- Job: centres a gripper's top plate on a robot's tool flange, so that the bolts only clamp.
- Plate: 70 mm through bore, 9.53 mm thick.
- Flange, lying on the plate: 80 mm recess, 6 mm deep.
- An oil plug above the middle is reached from below; keep 40 mm open.
- Fitters change grippers by hand, so it must not jam or get lost.
- Side load while the bolts are loose: the gripper's 60 kg at most.
- Needed: 300 a year.

Two bores of different size meet here, so a stepped ring joins them: 69.96 mm in the plate and 79.96 mm in the flange. The 0.04 mm of play lets it slide in by hand.

Its step rests on the plate's upper face, and the flange's recess closes over it. Once the gripper is bolted up the ring is trapped and needs no screw. With the gripper off, a ring loose in both bores could drop from the flange or fall out of a plate that is turned over. So that it can't get lost, it is glued into the plate's 70 mm bore with retaining compound, which fills the 0.04 mm there, before the gripper is first fitted. Ring and bore are degreased first, as blackening leaves oil on the steel. The ring then slides only in the flange, and stays with its gripper.

The lower part is 9 mm long and ends inside the 9.53 mm plate. The upper part is 5.8 mm high, 0.2 less than the recess, so plate and flange meet face to face and the ring never carries the clamping.

A 56 mm bore leaves a 7 mm wall and ample room for the oil plug. It is turned, bored and parted from C45 bar; steel keeps its edges when grippers are changed. It is blackened, which leaves the fits as turned.

CAD program (CadQuery, mm):

```python
"""Centring ring."""

import cadquery as cq

SLIDE = 0.04
TOOL_PILOT = 80
TOP_PLATE_BORE = 70
FLANGE_RECESS = 6
START = -9
BORE = 56
CHAMFER = 0.5

# glued into the plate, slides in the flange
plate_end = (
    cq.Workplane("XY")
    .circle((TOP_PLATE_BORE - SLIDE) / 2)
    .extrude(START)
    .faces("<Z")
    .edges()
    .chamfer(CHAMFER)
)
flange_end = (
    cq.Workplane("XY")
    .circle((TOOL_PILOT - SLIDE) / 2)
    .extrude(FLANGE_RECESS - 0.2)
    .edges("%CIRCLE")
    .chamfer(CHAMFER)
)

result = (
    plate_end.union(flange_end)
    .faces(">Z")
    .workplane(origin=(0, 0, 0))
    .hole(BORE)
    .edges(cq.selectors.RadiusNthSelector(0))
    .chamfer(CHAMFER)
)
```
